Each of an aircraft's two fuselages needs a cross frame that supports the rear end of a lift motor's plate: 100 a year. The motor gives this frame 230 N upward and 135 N sideways at full thrust.

All positions are from the fuselage axis, seen from the front. The hull's inner radius is 148.6 mm below the axis; above it there is only a removable hatch. A gas cylinder of 236 mm diameter, centred 12 mm above the axis, must lift out upward past the frame.

Four 15 mm square longerons lie against the hull at 13° and 51° below horizontal, on both sides. Cable runs centred at ±100 across and 83 down need 26 mm grommet holes. The motor plate has M5 threads in its end at ±48 across and 117 down.

Rain can drain through the bay, which also vibrates.

Because the cylinder leaves upward, the frame can't be a closed ring. It is a crescent that ends 4 mm above the axis. I laser-cut it from 3 mm 6061-T6; every feature is a through cut, so no tool is needed.

Its outer radius is 148.4 mm, which leaves a thin glue line to the hull. The bore is 240 mm and clears the cylinder by 2 mm all round. That leaves arms nearly 29 mm wide at the top and, over the drain notch, 35 mm of depth at the keel, where the motor load enters.

Two 5.5 mm holes take the plate's M5 screws, each with some 15 mm of metal up to the bore. The longeron notches are 15.2 mm wide for gluing.

The cable holes leave only about 5 mm to the bore and to the rim. I accept that because the rim is bonded to the hull, which carries load past them.

The rim has a half-round drain notch of 5 mm radius at the keel, kept free of glue. Without it the frame dams the bay: its lowest opening is then the bore, whose edge is 108 mm down, so rain can stand 40 mm deep behind it. The two cradles under the gas cylinder cross the keel as well, so I ask their designer for a notch of the same size through each.

The part in CadQuery (millimetres):

```python
"""Motor frame."""

from math import radians, sin, sqrt, tan
import cadquery as cq

BOND = 0.15  # glue line under a skin
SLIP = 0.2  # play of a bonded tube in its hole
CLEAR = {3: 3.4, 4: 4.5, 5: 5.5, 6: 6.6, 8: 9}  # clearance holes, ISO 273 medium
FUSE_R = 150
NOSE_Y = -1095
NOSE_L = 545
CONE_Y = 1000
CONE_BLEND = 900
CONE_ANGLE = 13.5
HULL_WALL = 1.4
FRAME_T = 3
LONGERON_W = 15
LONGERON_CORNER = 1.5
LONGERON_ANGLES = (13, 51)
WAY_D = 26
WAY_AT = (100, -83)
LIFT_YS, MOTOR_BAY = (-645, 915), 170
PLATE_T = 10
PLATE_Z = -122
PLATE_SCREW_X = 48
TANK_D = 236
TANK_Z = 12
CRADLE_TOP = 4
DRAIN_R = 5  # half-round notch in the rim at the keel, kept free of glue
BAY_YS = [y + s * MOTOR_BAY / 2 for y in LIFT_YS for s in (-1, 1)]
LONGERON_R = sqrt((FUSE_R - HULL_WALL - BOND) ** 2 - (LONGERON_W / 2 - LONGERON_CORNER) ** 2) - LONGERON_W / 2
LONGERON_TURNS = [turn for angle in LONGERON_ANGLES for turn in (-angle, 180 + angle)]


def both(x, y):
    return [(x, y), (-x, y)]


def frame_r(y, t=FRAME_T):
    """Radius of a frame that is bonded into the fuselage at y."""
    inset, y = HULL_WALL + BOND, y + (t / 2 if y > 0 else -t / 2)
    if y < NOSE_Y + NOSE_L:
        return (FUSE_R - inset) * sqrt(1 - ((NOSE_Y + NOSE_L - y) / (NOSE_L - inset)) ** 2)
    run = min(max(y - CONE_Y, 0), (CONE_BLEND - inset) * sin(radians(CONE_ANGLE)))
    return FUSE_R - CONE_BLEND + sqrt((CONE_BLEND - inset) ** 2 - run**2) - max(y - CONE_Y - run, 0) * tan(radians(CONE_ANGLE))


def pierce(body, d, *points):
    return body.cut(cq.Workplane("XY").pushPoints(points).circle(d / 2).extrude(FRAME_T))


def through_ways(body):
    """Notches for the longerons, and the cable ways."""
    notch = (
        cq.Workplane("XY")
        .box(2 * LONGERON_W + SLIP, LONGERON_W + SLIP, FRAME_T, centered=(True, True, False))
        .edges("|Z")
        .fillet(LONGERON_CORNER)
        .translate((LONGERON_R + LONGERON_W / 2, 0, 0))
    )
    for turn in LONGERON_TURNS:
        body = body.cut(notch.rotate((0, 0, 0), (0, 0, 1), turn))
    return pierce(body, WAY_D, *both(*WAY_AT))


PLATE_SCREW_Z = PLATE_Z + PLATE_T / 2


def cradle(r, seat, top):
    body = cq.Workplane("XY").circle(r).extrude(FRAME_T)
    body = pierce(body, 2 * seat, (0, TANK_Z))
    above = cq.Workplane("XY").center(0, top + FUSE_R).rect(3 * FUSE_R, 2 * FUSE_R).extrude(FRAME_T)
    return body.cut(above)


frame = cradle(frame_r(BAY_YS[1]), TANK_D / 2 + 2, CRADLE_TOP)
frame = through_ways(frame)
frame = pierce(frame, CLEAR[5], *both(PLATE_SCREW_X, PLATE_SCREW_Z))
frame = pierce(frame, 2 * DRAIN_R, (0, -frame_r(BAY_YS[1])))

result = frame
```
